Inside a robot's gear housing, an intermediate gear turns on a fixed axle. Please design the axle.

It stands on an aluminium wall. The wall's inner face is the datum; the wall is 14 mm thick there and has a 14 mm reamed hole. The gear brings two 6001 ball bearings, 12 mm bore and 28 outside, which lie from 8 to 16 and from 22 to 30 mm off the wall. Their inner rings must slide on by hand. Gear and axle are put together first and led into the closed housing as one; tools then reach only the back of the wall, through a narrow channel that ends in a flat 23 mm seat round the hole.

The neighbouring gears push the same way on it, together 1.3 kN at peak, midway between the bearings. Splash oil, two shifts a day, 40 a year.

The axle is held at one end only, so it is short, stepped and strong: 42CrMo4, turned from quenched and tempered stock, with spigot and journal ground.

A spigot of 13.98 mm, 6 mm long, centres it in the wall. A 26 mm collar gives it a broad foot on the soft aluminium. An M6 thread in the spigot's end takes a screw from the back of the wall, the only side a tool reaches. A 22 mm washer keeps the screw's 10 mm head out of the 14 mm hole.

From the collar a 16 mm step runs out to 8 mm and stops the first bearing by its inner ring alone. The journal is 11.98 mm, so the bearings slide on, and a circlip groove at 30 mm keeps them there.

No grinding wheel can cut a sharp inner corner, so spigot and journal each have a relief at the root, 2 mm wide and 0.2 mm deep, with 0.2 mm radii.

At the journal's root the load has an 11 mm lever. The relief leaves 11.58 mm there, and the thread's 5 mm drill just reaches that section: 1,300 × 11 / (π × (11.58⁴ − 5⁴) / (32 × 11.58)) = 97 MPa. The load reverses with the gears, and the corner may treble the stress to about 290 MPa; this steel bears some 450 in reversed bending, so it holds.

The model, in CadQuery:

```python
"""Idler axle. z runs from the wall out through the gear; the wall's inner face, the brief's datum, lies at z = 204."""

import math
import cadquery as cq

SLIP = 0.02  # off the spigot, and off the journal on which the bearings slide, f6
LEAD_IN = 0.5
DRILL_POINT = 140
THREAD, PITCH = 6, 1  # ISO 261
THREAD_DEPTH = 12

TEETH_START, TEETH_END = 212, 234
HOUSING_STEP = 190
MOTOR_WALL = 14
AXLE_SPIGOT, AXLE_SEAT_X = 14, HOUSING_STEP + MOTOR_WALL
RELIEF, RELIEF_WIDTH = 0.2, 2  # for the grinding wheel, at the roots of spigot and journal; the first is both depth and radius

START, END = AXLE_SEAT_X - 6, TEETH_END + 3
FLANGE_END = AXLE_SEAT_X + 5
SPIGOT_D, FLANGE_D, SHOULDER_D, JOURNAL_D = AXLE_SPIGOT - SLIP, 26, 16, 12 - SLIP


def revolved(profile):
    """Revolves (diameter, height) corners about z."""
    return (
        cq.Workplane("XZ")
        .polyline([(d / 2, z) for d, z in profile])
        .close()
        .revolve(360, (0, 0, 0), (0, 1, 0))
    )


def ring(inner, outer, start, end):
    return (
        cq.Workplane("XY", origin=(0, 0, start))
        .circle(outer / 2)
        .circle(inner / 2)
        .extrude(end - start)
    )


def neck(d, start):
    """A grinding relief in a land of diameter d, with rounded roots."""
    root = d - 2 * RELIEF
    return (
        ring(root, root + 2 * RELIEF + 1, start, start + RELIEF_WIDTH)
        .edges(cq.selectors.RadiusNthSelector(0))
        .fillet(RELIEF)
    )


# Stepped outside, with a lead-in at every square edge
axle = revolved([
    (0, START),
    (SPIGOT_D - 2 * LEAD_IN, START),
    (SPIGOT_D, START + LEAD_IN),
    (SPIGOT_D, AXLE_SEAT_X),
    (FLANGE_D - 2 * LEAD_IN, AXLE_SEAT_X),
    (FLANGE_D, AXLE_SEAT_X + LEAD_IN),
    (FLANGE_D, FLANGE_END - LEAD_IN),
    (FLANGE_D - 2 * LEAD_IN, FLANGE_END),
    (SHOULDER_D, FLANGE_END),
    (SHOULDER_D, TEETH_START - LEAD_IN),
    (SHOULDER_D - 2 * LEAD_IN, TEETH_START),
    (JOURNAL_D, TEETH_START),
    (JOURNAL_D, END - LEAD_IN),
    (JOURNAL_D - 2 * LEAD_IN, END),
    (0, END),
])

# Retaining ring groove
axle = axle.cut(ring(11.5, 19.5, TEETH_END, TEETH_END + 1.1))

# Necks at the roots of spigot and journal
axle = axle.cut(neck(SPIGOT_D, AXLE_SEAT_X - RELIEF_WIDTH))
axle = axle.cut(neck(JOURNAL_D, TEETH_START))

# End thread
drill = THREAD - PITCH
drill_end = START + THREAD_DEPTH + 2 * PITCH
point = drill / 2 / math.tan(math.radians(DRILL_POINT / 2))
end_thread = revolved([
    (0, START),
    (THREAD, START),
    (THREAD, START + THREAD_DEPTH),
    (drill, START + THREAD_DEPTH),
    (drill, drill_end),
    (0, drill_end + point),
])

result = axle.cut(end_thread)
```
